When a vehicle is jacked up, two of these hold its sprung wheel unit against the springs and set how far it can extend. Each hangs from an M6 hole, threaded 9.5 mm deep, in the underside of a bar and passes through a 13 mm hole in the sliding carrier; an M6 × 20 screw with a 1.5 mm washer closes its lower end, and the washer's upper face must lie 109 mm below the bar. Each carries about 215 N, the same screw must catch while the carrier is still 12.5 mm short of its place and then draw it up, the floor below is dusty, and 600 are needed a year.

Drawing the springs down with the end screw means the post must be held against turning, so I start from hexagon bar, 10 mm across flats. Its corners measure 11.5 mm and clear the 13 mm hole by about 0.7 mm all round.

The hexagon is sawn and faced to 109 mm, which sets the stop without adjustment. A stud is turned on the upper end, 8 mm long with a 4.4 mm neck, so that the thread runs out and the hexagon's face seats flat on the bar. The neck is the weakest section: 215 N on 15.2 mm² is 14 MPa.

The lower thread is 20 mm deep. The screw enters 18.5 mm, so with 12.5 mm still to pull it already holds by 6 mm, or six turns.

11SMnPb30 cuts cleanly for both threads, and zinc plating protects it near the floor.

The model, in build123d:

```python
"""Stop post. z = 0 is its lower end; the stud goes into the top bar."""

from build123d import *

EDGE = 0.3  # broken edge of small steel pieces
PITCH = {2.5: 0.45, 3: 0.5, 4: 0.7, 5: 0.8, 6: 1, 10: 1.5}
TAP_DRILL = {2.5: 2.05, 3: 2.5, 4: 3.3, 5: 4.2, 6: 5, 10: 8.5}
BAR_T = 15
BAR_TOP = 168
BAR_Z = BAR_TOP - BAR_T
WING_Z = 47
POST_FLATS = 10
POST_SCREW = 6
POST_THREAD = 20
STUD_L = 8
STUD_NECK_D = 4.4
STUD_NECK = 2
PAD_T = 4
PAD_POCKET = 1
POST_Z = WING_Z + PAD_POCKET - PAD_T
POST_L = BAR_Z - POST_Z
DOWN = (Align.CENTER, Align.CENTER, Align.MAX)


def stepped(steps, edge=EDGE):
    """The (r, z) outline of a row of diameters from z = 0 on, with each outside corner chamfered."""
    points, start = [], 0
    sizes = [0, *(step[0] for step in steps), 0]
    for (d, end, *cone), before, after in zip(steps, sizes, sizes[2:]):
        r = d / 2
        if cone:
            points += [(cone[0] / 2, start)] * (cone[0] > before) + [(r, start + cone[1])]
        else:
            points += [(r - edge, start), (r, start + edge)] if d - before > 2 * edge else [(r, start)]
        points += [(r, end - edge), (r - edge, end)] if d - after > 2 * edge else [(r, end)]
        start = end
    return points


def half_section(steps, bore=0, edge=EDGE):
    """The sketch from which a stepped piece is revolved; a bore has a lead-in at each end."""
    length, r = steps[-1][1], bore / 2
    inside = [(r + edge, length), (r, length - edge), (r, edge), (r + edge, 0)] if bore else [(0, length), (0, 0)]
    with BuildSketch(Plane.XZ) as section:
        Polygon(*stepped(steps, edge), *inside, align=None)
    return section.sketch


def drill_depth(thread, depth):
    return depth + 3 * PITCH[thread]


def tapped_hole(thread, depth):
    """A blind thread with its core hole, down from the current locations."""
    Cylinder(thread / 2, depth, align=DOWN, mode=Mode.SUBTRACT)
    Cylinder(TAP_DRILL[thread] / 2, drill_depth(thread, depth), align=DOWN, mode=Mode.SUBTRACT)


def from_below(z, places=((0, 0),)):
    return Locations(*[Location((x, y, z), (180, 0, 0)) for x, y in places])


stud = half_section([(STUD_NECK_D, POST_L + STUD_NECK), (POST_SCREW, POST_L + STUD_L)], edge=POST_SCREW / 8)
with BuildPart() as post:
    with BuildSketch():
        RegularPolygon(POST_FLATS / 2, 6, major_radius=False)
    extrude(amount=POST_L)
    revolve(stud, Axis.Z)
    with from_below(0):
        tapped_hole(POST_SCREW, POST_THREAD)

result = post.part
```
